- We need the floor of a small current sensor's housing, fitted once the insides are in, and never reopened. The sensor stands on it before use.
- All sizes in mm; z=0 is the cap's underside, y points to the rear.
- The housing is V-0 polypropylene. Its foot ends at z=3, an octagon 26.0 (x) by 23.0 (y) outside and 24.4 by 21.4 inside, with inner flats of 11.8 at the ends and 15.0 front and rear.
- Two foam cushions, 4.4 x 10, centred at x=±6.8, hang from a board whose underside is at z=3.6. The cap must squeeze them to 2.6; they push back with 15 N in all.
- Two leads, 2.35 thick, leave to the rear at x=±1.2, z=3.2, and mustn't be pinched. The housing's rear wall has a notch for their upper part, 5 wide and up to z=4.5.
- A tie round the leads at y=8.4 is 6.5 wide and reaches down to z=1.18.
- Dry indoor air, -25 to 60 °C; V-0. Yearly need: 200,000.

Since the cap is never reopened, I weld it ultrasonically, and that settles the material: the housing's own V-0 polypropylene, injection moulded.

The cushions fix the top of the floor at z=1, which also clears the tie by 0.18 mm. The floor is therefore 1 mm thick, and two ribs, 0.8 mm thick and 2 mm high, stiffen it against the 15 N. They stand at x=±4, between the tie and the cushions.

A rim 2 mm high enters the foot with 0.15 mm of play a side, and its chamfered top leads it in. Round the rim's base runs a bead that is 0.2 mm a side larger than the opening; it melts into the housing's wall during the weld. A 30° slope above it starts the melt gradually.

Rim and bead are left out over 8 mm at the rear, so no weld reaches the leads. Their exit is 5 mm wide, for 4.75 mm over both leads, and flares outward so that they bend over a blunter edge.

The part in build123d (millimetres):

```python
"""Base cap."""

from math import radians, tan
from build123d import *

DRAFT = 0.5
SLOPE = tan(radians(DRAFT))
EDGE_R, ROOT_R = 0.4, 0.3
LENGTH, DEPTH = 26.4, 23.4
FRONT, SIDE = 15.8, 12.6  # widths of the flats
SEAM_Z = 3
MOUTH = 1  # the inside of the housing's foot, from the outline of LENGTH by DEPTH
LEAD_Z = 3.2
EXIT_X, EXIT_H, EXIT_R, EXIT_FLARE = 5, 2.6, 1, 25  # the leads lie free in it
CAP_INSET, FLOOR = 0.1, 1
RIM_T, RIM_H, RIM_PLAY = 0.8, 2, 0.15  # the rim leads the cap into the body
BEAD, BEAD_H, BEAD_START = 0.2, 0.6, 30  # round the rim's foot: it melts into the body in the weld
RIM_GAP = 8  # rim and bead stop short of the leads
RIB_X, RIB_T = 4, 0.8  # two ribs stiffen the cap's floor


def octagon(wide_z, narrow_z, inset=0, draft=DRAFT):
    """A drafted block of the body's plan."""
    a, b, c, d = LENGTH / 2, SIDE / 2, FRONT / 2, DEPTH / 2
    with BuildPart() as block:
        with BuildSketch(Plane.XY.offset(wide_z)):
            Polygon((a, -b), (a, b), (c, d), (-c, d), (-a, b), (-a, -b), (-c, -d), (c, -d), align=None)
            if inset:
                offset(amount=-inset, kind=Kind.INTERSECTION)
        extrude(amount=narrow_z - wide_z, taper=draft)
        fillet([e for e in block.edges() if abs(e.tangent_at().Z) > 0.5], EDGE_R)
    return block.part


def lead_exit():
    # In the rear of the seam, flared outward
    with BuildPart() as way:
        with BuildSketch(Plane.XZ.offset(MOUTH / 2 - DEPTH / 2)) as throat:
            with Locations((0, LEAD_Z)):
                RectangleRounded(EXIT_X, EXIT_H, EXIT_R)
        extrude(amount=2 * MOUTH)
        extrude(throat.sketch, -MOUTH, taper=-EXIT_FLARE)
    return way.part


bead_top = SEAM_Z + BEAD_H
with BuildPart() as rim:
    add(octagon(SEAM_Z, SEAM_Z + RIM_H, MOUTH + RIM_PLAY))
    chamfer(rim.edges().group_by(Axis.Z)[-1], ROOT_R)
    add([octagon(SEAM_Z, bead_top, MOUTH - BEAD), octagon(bead_top, bead_top + RIM_H / 2, MOUTH - BEAD + BEAD_H * SLOPE, BEAD_START)])
    with Locations((0, DEPTH / 2, SEAM_Z)):
        Box(RIM_GAP, DEPTH / 2, 2 * RIM_H, mode=Mode.SUBTRACT)
with BuildPart() as cap:
    add(octagon(SEAM_Z, 0, CAP_INSET))
    fillet(cap.edges().group_by(Axis.Z)[0], ROOT_R)
    add(rim.part)
    add(octagon(SEAM_Z + RIM_H, FLOOR, MOUTH + RIM_PLAY + RIM_T), mode=Mode.SUBTRACT)
    fillet(cap.edges().filter_by_position(Axis.Z, FLOOR - 0.01, FLOOR + 0.01), ROOT_R)
    with BuildSketch(Plane.XY.offset(FLOOR)):  # ribs
        with GridLocations(2 * RIB_X, 0, 2, 1):
            Rectangle(RIB_T, DEPTH - 2 * MOUTH - RIM_T)
    extrude(amount=SEAM_Z - FLOOR, taper=DRAFT)
    add(lead_exit(), mode=Mode.SUBTRACT)

result = cap.part
```
